This piece takes the turn of a level shaft to an upright switch rotor: it sits on a 13 mm hexagon, turns 90 degrees from OFF to ON, and pushes an 8 mm pin that crosses 30 mm below the shaft's axis and swings 25 degrees to each side about an upright axis 20 mm from the piece's near face. The pin must stand still for the first 51 degrees from OFF, and be carried fully home at both ends; if the contacts weld, 1,150 N acts between piece and pin. It must also block the cover's catch from 12 degrees of turn up to ON but leave it free at OFF, where the catch's barb stands 24 mm in front of the shaft's axis and 9 to 12 mm above it; 2,000 a year.

Everything happens in one plane, so a flat 3 mm S355 plate, laser cut, does both jobs and can be welded to the shaft. Its 13.1 mm hexagon hole sets the angle.

Two ears reach to 36 mm radius, with a 72-degree gap between them. At each end of travel one ear lies against the pin. The other must turn about 53 degrees before it touches, so the pin waits past 51. The gap's floor lies at 24.5 mm, 1.5 mm clear of the pin.

The front ear is about 11.4 mm wide at its root. With 1,150 N some 7 mm further out, 8 Nm on 65 mm³ gives about 124 MPa, against 355 at yield. The root corners have 1.5 mm radii.

A curved horn, 28 to 36 mm in radius, runs forward from the front ear. At OFF its tip ends 4 mm below the barb; as the shaft turns, it rises in front of it. The arm behind the horn stays 1.5 mm below the barb at ON.

CAD program (CadQuery, mm):

```python
"""Drive fork, drawn at OFF about the shaft's axis: x points to the rear, y up, and the near face lies on z = 0. Its ears meet the drive pin only after more than 51 degrees of turn. The horn stands before the cover catch for as long as the switch's contacts can touch."""

from math import asin, atan2, cos, degrees, hypot, radians, sin, tan
import cadquery as cq

PLATE = 3
RELEASE_AT = (185.5, 221.5)
PIVOT = (100, 211)
THROW = 90
FORK_X = 162
SHAFT_HEX = 13
HORN_RADII, HORN_TIP = (28, 36), 172  # the fork's horn locks the cover
CATCH_Z = RELEASE_AT[1] - PLATE / 2
ROTOR_X = 142
SWING = 50
PIN_DROP = 30
DRIVE_PIN = (8, 56)


def polar(r, angle):
    return r * cos(radians(angle)), r * sin(radians(angle))


def sector(inner, outer, first, last):
    """A part of a ring, from one angle to the other."""
    corners = [polar(3 * outer, a) for a in (first, (first + last) / 2, last)]
    wedge = cq.Workplane("XY").polyline([(0, 0), *corners]).close().extrude(PLATE)
    return cq.Workplane("XY").circle(outer).circle(inner).extrude(PLATE).intersect(wedge)


side = (FORK_X - ROTOR_X) * tan(radians(SWING / 2))
touch = degrees(atan2(side, PIN_DROP) - asin(DRIVE_PIN[0] / 2 / cos(radians(SWING / 2)) / hypot(side, PIN_DROP)))
front, rear, (inner, outer), spoke = 270 + touch, 270 + THROW - touch, HORN_RADII, CATCH_Z - PIVOT[1] - 1.5
fork = (
    cq.Workplane("XY")
    .polyline([(-spoke, 0), (-spoke, -outer), (outer, -outer), polar(outer + 5, rear + 20), (3, 12.5)])
    .close()
    .extrude(PLATE)
    .intersect(cq.Workplane("XY").circle(outer).extrude(PLATE))
    .union(cq.Workplane("XY").circle(13.5).extrude(PLATE))
    .union(sector(inner, outer, HORN_TIP, 270))
    .cut(sector(PIN_DROP - DRIVE_PIN[0] / 2 - 1.5, outer + 1, front, rear))
)
fork = (
    fork.edges("|Z")
    .filter(lambda e: 20 < hypot(e.Center().x, e.Center().y) < inner + 1 and e.Center().y < -1)
    .fillet(1.5)
    .cut(cq.Workplane("XY").polygon(6, 2 * (SHAFT_HEX / 2 + 0.05) / cos(radians(30))).extrude(PLATE))
)

result = fork
```
